A robot's upper arm starts with a root that turns on the shoulder shaft. It is split at z 0; design the half on the negative side. You may choose how the halves are located; the other follows. x runs along the arm from the shoulder's axis, y to its back.

- Bearing, 8 × 16 × 5, outer face at z −17.5.
- A belt pulley of Ø48 turns inside, from z −14 inward. It has a Ø23 recess up to z −10.5.
- Belt idler, Ø22, from z −7.5, on a Ø9.98 axle at (66.5, 6.5) that ends at z −10.25. Its bearing's inner ring begins at z −4.
- Two belts need a free way. One, z −13.75 to −7.75, leaves the pulley away from the arm, at 144 to 216° from x as the arm swings. The other, z −6 to 2, rises from (6, −11) over the idler into the upper arm, and comes back straight from (109, 35) to (−3, 12).
- Three servo leads, Ø2.6, run inside your back wall at y 19 to 24, z −6 to 2, and have crossed to the other half by x 31.
- The upper arm slips over your end from x 54. It leaves room out to z −15.5, and has a Ø14 post at (66.5, 8.5) and a Ø8 peg at (88, 21), both reaching in to z −12.5. An M4 screw passes through the post.

Your half carries 2.5 N m at stall. Ten a year.

The half is PETG, printed on its outer face: bending then runs along the layers, and ten a year pay for no mould.

A 2.5 mm plate carries the hub and stays 0.5 mm clear of the pulley. The bearing needs more depth, so a Ø21 boss reaches into the pulley's recess, with 1 mm to spare all round. The seat is bored after printing, 0.08 mm under size, against a 1 mm lip.

Beyond the hub a tongue enters the upper arm. Post and peg are 25 mm apart, so 2.5 N m puts 100 N on each. On the tongue's 3 mm wall the peg presses with 100 / (8 × 3) = 4 MPa. The peg's hole is a short slot pointing at the post, so their distance needn't be exact.

The idler's axle sits in a bored post whose shoulder touches only the bearing's inner ring. Two 3 mm dowels line up the halves.

The model, in build123d:

```python
"""Arm root far half."""

import math
from functools import cache
from build123d import *

SHOULDER_Z = 142
UPPER_L, UPPER_ANGLE = 240, 72
GAP = 0.5  # between printed faces that move past each other
FIT = 0.3  # on the diameter of a printed pocket
LEAD_IN = 0.4
CLEAR = {2: 2.4, 2.2: 2.6, 2.9: 3.4, 3: 3.4, 4: 4.5, 8: 8.4}  # ISO 273 clearance holes
DOWEL_D = 3
DOWEL_DEPTH = 6
B688 = (8, 16, 5)
B6700 = (10, 15, 4)
PRESS = 0.08  # a bored seat is so much under its outer ring
FLOAT = 0.25  # one shoulder of each pair of bearings stands back so far, and the spacer alone sets their distance
SEAT_LIP = 1  # shoulder behind an outer ring
PITCH, GROOVE_PLAY, FLANGE_T, FLANGE_RISE = 5, 0.1, 1, 0.7  # a flange stands so far above the pitch line
T5 = dict(name="T5", line=0.5, back=0.5, tooth=[(0.9, 1.2), (1.3, 0)])
AT5 = dict(name="AT5", line=0.6, back=0.9, tooth=[(1.25, 1.2), (1.8, 0)])
SHOULDER_TEETH = (15, 30)
SHOULDER_BELT = 51
RELAY_TEETH = 21
RELAY_BELT = 49
ELBOW_TEETH = (16, 22)
SERVO_X = 31
ARM_HALF, ARM_BACK_R, ARM_WALL = 17.5, 6, 2
ARM_BACK = [(0, 22), (120, 41), (UPPER_L, 22)]
ARM_FRONT = [(56, -19), (95, -7), (125, -0.3), (145, 1.3), (165, -0.4), (185, -4.8), (205, -12), (225, -21.5)]
ROOT_L, ROOT_FRONT, ROOT_FACE, ROOT_R, ROOT_HUB_R = 54, -3, 17, 24.5, 16
ROOT_HOLES = [(18.5, 77, 3.5), (18.5, -27, 1.5), (17, 0, 1)]  # in the near face: radius, angle, diameter
ROOT_ROOM = (-14.5, 14)  # between the root's plates
TONGUE, TONGUE_ROOM = [(50, -0.6), (84, -0.6), (96, 4), (96, 34), (91, 36), (50, 36)], 12.5  # the root's end between the arm's halves
BELT_GATE = (68, 16)  # round the shoulder's axis: the elbow belt passes the root's front wall here
PEG_AT, PEG_D, ROOT_DOWELS = (88, 21), 8, [(49, 1.5), (88, 6.5)]
SHOULDER_WHEEL = (3.5, ROOT_ROOM[1])  # the toothed width of the shoulder pulley
SMALL_WHEEL = (-6.25, 2.25)
CHANNEL_X, CHANNEL_Z = 42, (-6.5, 10)  # the root's back wall is thinner so far, where the leads climb past the belt
ARM_SCREWS = [(66.5, 8.5), (125, 26), (199.5, 6.5)]
ARM_POST_D = 14
ROOT_BOSS_D = 18
ARM_BELT_Z = sum(SMALL_WHEEL) / 2
ROOT_IDLER_AT, TOOTHED_IDLER_AT = (66.5, 6.5), (111, 27.5)
BACK_IDLER_D = 20
IDLER_TEETH = 10
IDLER_ROOM = 12
IDLER_AXLE_DEPTH = 10.5
IDLER_SHOULDER = 2.6  # on the diameter of axle or pin; it bears on the inner ring only
THROW, THROW_ANGLE = 2.2, 160  # the last idler sits on an eccentric, which takes up 3.8 mm of belt
BELT_LANE = 11
UP = (Align.CENTER, Align.CENTER, Align.MIN)
CUT = Mode.SUBTRACT


def polar(radius, angle):
    return radius * math.cos(math.radians(angle)), radius * math.sin(math.radians(angle))


def level(z):
    return Plane.XY.offset(z)


def layer(sketch, z0, z1, mode=Mode.ADD):
    """Extrudes a sketch between two heights."""
    extrude(Pos(0, 0, z0) * sketch, amount=z1 - z0, dir=(0, 0, 1), mode=mode)


def barrel(d, z0, z1, mode=Mode.ADD):
    """A boss or a bore between two heights, at the current locations."""
    with Locations((0, 0, min(z0, z1))):
        Cylinder(d / 2, abs(z1 - z0), align=UP, mode=mode)


def block(xs, ys, zs, mode=Mode.ADD):
    with Locations((sum(xs) / 2, sum(ys) / 2, sum(zs) / 2)):
        Box(abs(xs[1] - xs[0]), abs(ys[1] - ys[0]), abs(zs[1] - zs[0]), mode=mode)


def seat(d, mouth, floor):
    """A bore with a lead-in chamfer at its mouth."""
    barrel(d, mouth, floor, CUT)
    with Locations(Location((0, 0, mouth), (180 if floor < mouth else 0, 0, 0))):
        Cone(d / 2 + LEAD_IN, d / 2, LEAD_IN, align=UP, mode=CUT)


def clocking_slot(pivot, at, width):
    """A short slot that points at the pivot, so that the two needn't be an exact distance apart."""
    with BuildSketch(mode=Mode.PRIVATE) as slot:
        with Locations(at):
            SlotCenterToCenter(0.8, width, rotation=math.degrees(math.atan2(at[1] - pivot[1], at[0] - pivot[0])))
    return slot.sketch


def pitch_radius(teeth):
    return teeth * PITCH / (2 * math.pi)


def flange_d(teeth):
    return 2 * (pitch_radius(teeth) + FLANGE_RISE)


def pulley_outline(profile, teeth, first=0):
    """One groove lies at the angle first."""
    (tip, depth), (root, _) = profile["tooth"]
    half = [(-depth - GROOVE_PLAY, tip + GROOVE_PLAY), (0, root + GROOVE_PLAY)]
    with BuildSketch() as outline:
        Circle(pitch_radius(teeth) - profile["line"])
        with PolarLocations(pitch_radius(teeth) - profile["line"], teeth, first):
            Polygon(*[(x, -y) for x, y in half], *half[::-1], align=None, mode=CUT)
    return outline.sketch


class Belt:
    """The pitch line of a belt that runs anticlockwise round wheels (x, y, radius). It passes a wheel of negative radius with its back."""

    def __init__(self, *wheels):
        self.wheels, self.headings, self.runs = wheels, [], []
        for (x0, y0, r0), (x1, y1, r1) in zip(wheels, wheels[1:] + wheels[:1]):
            span = math.hypot(x1 - x0, y1 - y0)
            self.headings.append(math.atan2(y1 - y0, x1 - x0) - math.asin((r1 - r0) / span))
            self.runs.append(math.sqrt(span ** 2 - (r1 - r0) ** 2))
        self.wraps = [abs(r) * (math.copysign(1, r) * (self.headings[k] - self.headings[k - 1]) % math.tau) for k, (_, _, r) in enumerate(wheels)]
        self.starts = [sum(self.wraps[:k] + self.runs[:k]) for k in range(len(wheels))]
        self.length = sum(self.wraps + self.runs)
        self.teeth = round(self.length / PITCH)

    def point(self, s, out=0.0):
        """The point s along the belt, and so far outside its pitch line."""
        s %= self.length
        k = max(i for i, start in enumerate(self.starts) if start <= s + 1e-9)
        x, y, r = self.wheels[k]
        wound = min(s - self.starts[k], self.wraps[k])
        heading, run = self.headings[k - 1] + wound / r, s - self.starts[k] - wound
        return x + (r + out) * math.sin(heading) + run * math.cos(heading), y - (r + out) * math.cos(heading) + run * math.sin(heading)

    def tooth_angle(self, k):
        """Where a tooth lies on wheel k."""
        step = self.length / self.teeth
        x, y = self.point(round((self.starts[k] + self.wraps[k] / 2) / step) * step)
        return math.degrees(math.atan2(y - self.wheels[k][1], x - self.wheels[k][0]))


def servo_height(belt_teeth, teeth):
    """Where a turret servo stands in its slots when its belt is tight."""
    small, large = map(pitch_radius, teeth)
    free = belt_teeth * PITCH - math.pi * (small + large)
    centres = (free + math.sqrt(free ** 2 - 8 * (large - small) ** 2)) / 4
    return SHOULDER_Z - math.sqrt(centres ** 2 - SERVO_X ** 2)


SHOULDER_SERVO_Z, ELBOW_SERVO_Z = servo_height(SHOULDER_BELT, SHOULDER_TEETH), servo_height(RELAY_BELT, (RELAY_TEETH, RELAY_TEETH))
ECCENTRIC = Pos(ARM_SCREWS[2]) * Rot(0, 0, THROW_ANGLE)  # in the upper arm
IDLERS_AT = [ROOT_IDLER_AT, TOOTHED_IDLER_AT, tuple((ECCENTRIC * Pos(THROW, 0)).position)[:2]]
BELTS = {
    "shoulder": Belt((0, SHOULDER_Z, pitch_radius(SHOULDER_TEETH[1])), (SERVO_X, SHOULDER_SERVO_Z, pitch_radius(SHOULDER_TEETH[0]))),
    "relay": Belt((0, SHOULDER_Z, pitch_radius(RELAY_TEETH)), (-SERVO_X, ELBOW_SERVO_Z, pitch_radius(RELAY_TEETH))),
    "elbow": Belt((0, 0, pitch_radius(ELBOW_TEETH[0])), *[(*at, -BACK_IDLER_D / 2 - T5["back"]) for at in IDLERS_AT[::2]],
                  (UPPER_L, 0, pitch_radius(ELBOW_TEETH[1])), (*TOOTHED_IDLER_AT, pitch_radius(IDLER_TEETH))),
}
DOUBLE_TOP = SMALL_WHEEL[1] + FLANGE_T


def arm_outline():
    with BuildSketch() as outline:
        with BuildLine():
            Polyline(ARM_FRONT[-1], (UPPER_L, -8), *ARM_BACK[::-1], (0, ROOT_FRONT), (ROOT_L, ROOT_FRONT), ARM_FRONT[0])
            Spline(*ARM_FRONT)
        make_face()
    return outline.sketch


def arm_body(inset):
    """The arm between its two discs; with an inset, the room inside it."""
    with BuildPart() as body:
        outline = offset(arm_outline(), -inset, kind=Kind.INTERSECTION, mode=Mode.PRIVATE) if inset else arm_outline()
        layer(outline, inset - ARM_HALF, ARM_HALF - inset)
        back = body.edges().filter_by(Plane.XY).filter_by(lambda edge: edge.center().Y > ARM_BACK[0][1])
        fillet(back, ARM_BACK_R - inset)
    return body.part


def dowel_bosses(places, half):
    """Posts that meet at the parting face of two halves, each with a dowel's hole."""
    with Locations(*places):
        barrel(7.5, -half, half)
        for side in (-1, 1):
            seat(DOWEL_D, 0, side * DOWEL_DEPTH)


def idler_posts(d, size, half):
    """Two posts, at the current location, that hold an idler's inner ring between their shoulders."""
    for side in (-1, 1):
        barrel(d, ARM_BELT_Z + side * IDLER_ROOM / 2, side * half)
        barrel(size[0] + IDLER_SHOULDER, ARM_BELT_Z + side * size[2] / 2, side * half)


def back_y(x):
    """The arm's back, between shoulder and knee."""
    return ARM_BACK[0][1] + (ARM_BACK[1][1] - ARM_BACK[0][1]) * x / ARM_BACK[1][0]


def root_room(back_wall, length):
    with BuildSketch(mode=Mode.PRIVATE) as outline:
        Polygon((0, ROOT_FRONT + ARM_WALL), (length, ROOT_FRONT + ARM_WALL), *[(x, back_y(x) - back_wall) for x in (length, 0)], align=None)
    return outline.sketch


GUARD_R = flange_d(ELBOW_TEETH[0]) / 2 + GAP


@cache
def arm_root():
    """Both halves as one."""
    with BuildPart() as tongue:
        with BuildSketch(level(-ARM_HALF)):
            Polygon(*TONGUE, align=None)
        extrude(amount=2 * ARM_HALF)
        add(Pos(0, -FIT / 2) * arm_body(ARM_WALL), mode=Mode.INTERSECT)
    with BuildPart() as root:
        block((0, ROOT_L), (ROOT_FRONT, 2 * ROOT_R), (-ROOT_FACE, ROOT_FACE))
        add(arm_body(0), mode=Mode.INTERSECT)
        add(tongue.part)
        with BuildSketch():  # blunts the cheeks' edges where the back wall ends
            Polygon(*[(x, back_y(x) + dy) for x, dy in ((0, -1.2), (ROOT_HUB_R, -1.2), (ROOT_HUB_R, 1), (0, 1))], align=None)
        extrude(amount=ARM_HALF, both=True, mode=CUT)
        layer(root_room(3, ROOT_L - 10), *ROOT_ROOM, CUT)
        layer(root_room(2 * ARM_WALL + GAP, TONGUE[2][0]), -TONGUE_ROOM, TONGUE_ROOM, CUT)
        layer(root_room(ARM_WALL, CHANNEL_X), *CHANNEL_Z, CUT)
        block((ROOT_L + 6, TONGUE[2][0]), (ROOT_R, 2 * ROOT_R), (ARM_BELT_Z - BELT_LANE / 2, ARM_BELT_Z + BELT_LANE / 2), CUT)  # the belt's upper run
        for inside, face in zip(ROOT_ROOM, (-ROOT_FACE, ROOT_FACE)):
            barrel(2 * ROOT_R - 4, inside, face)
        barrel(2 * ROOT_R, ROOT_ROOM[1], ROOT_FACE - 1)
        with BuildSketch(level(ROOT_ROOM[0])):  # room for the pulleys and belts
            Circle(ROOT_R + 1)
            Rectangle(*BELT_GATE)
            Rectangle(2 * ROOT_HUB_R, 3 * ROOT_R)
        extrude(amount=ROOT_ROOM[1] - ROOT_ROOM[0], mode=CUT)
        for side in (-1, 1):
            barrel(2 * ROOT_HUB_R, side * ROOT_FACE, side * ARM_HALF)
        layer(pulley_outline(AT5, SHOULDER_TEETH[1], BELTS["shoulder"].tooth_angle(0) - UPPER_ANGLE), *SHOULDER_WHEEL)
        barrel(2 * ROOT_R, SHOULDER_WHEEL[0] - FLANGE_T, SHOULDER_WHEEL[0])
        barrel(B688[1] + 5, ROOT_ROOM[0], B688[2] + SEAT_LIP - ARM_HALF)
        barrel(2 * GUARD_R, SMALL_WHEEL[1], DOUBLE_TOP + GAP, CUT)  # for the double pulley's flange
        seat(B688[1] - PRESS, -ARM_HALF, B688[2] - ARM_HALF)
        seat(B688[1] - PRESS, ARM_HALF, ARM_HALF - B688[2] - FLOAT)
        Hole(B688[1] / 2 - SEAT_LIP)
        for radius, angle, d in ROOT_HOLES:
            with Locations(polar(radius, angle)):
                barrel(d, ROOT_FACE - d - 1, ARM_HALF, CUT)
        with Locations(ARM_SCREWS[0]):
            for side in (-1, 1):
                barrel(ROOT_BOSS_D, ARM_BELT_Z + side * IDLER_ROOM / 2, side * (ARM_HALF - ARM_WALL))
        with Locations(ROOT_IDLER_AT):
            idler_posts(ARM_POST_D, B6700, TONGUE_ROOM)
            for side in (-1, 1):
                seat(B6700[0], ARM_BELT_Z + side * B6700[2] / 2, side * IDLER_AXLE_DEPTH)
        with Locations(ARM_SCREWS[0]):  # the halves' posts and pegs carry the arm's moment
            Hole(CLEAR[4] / 2)
            for side in (-1, 1):
                seat(ARM_POST_D + 0.2, side * (ARM_HALF - ARM_WALL), side * TONGUE_ROOM)
        layer(clocking_slot(ARM_SCREWS[0], PEG_AT, PEG_D + 0.2), -ARM_HALF, ARM_HALF, CUT)
        block((ROOT_L - 10, ROOT_L), (ROOT_FRONT + 1, ROOT_DOWELS[0][1]), (-TONGUE_ROOM, TONGUE_ROOM))
        dowel_bosses(ROOT_DOWELS, TONGUE_ROOM + 1)
    return root.part


whole = arm_root()
keep = Keep.BOTTOM

with BuildPart() as half:
    add(whole)
    split(bisect_by=Plane.XY, keep=keep)

result = half.part
```
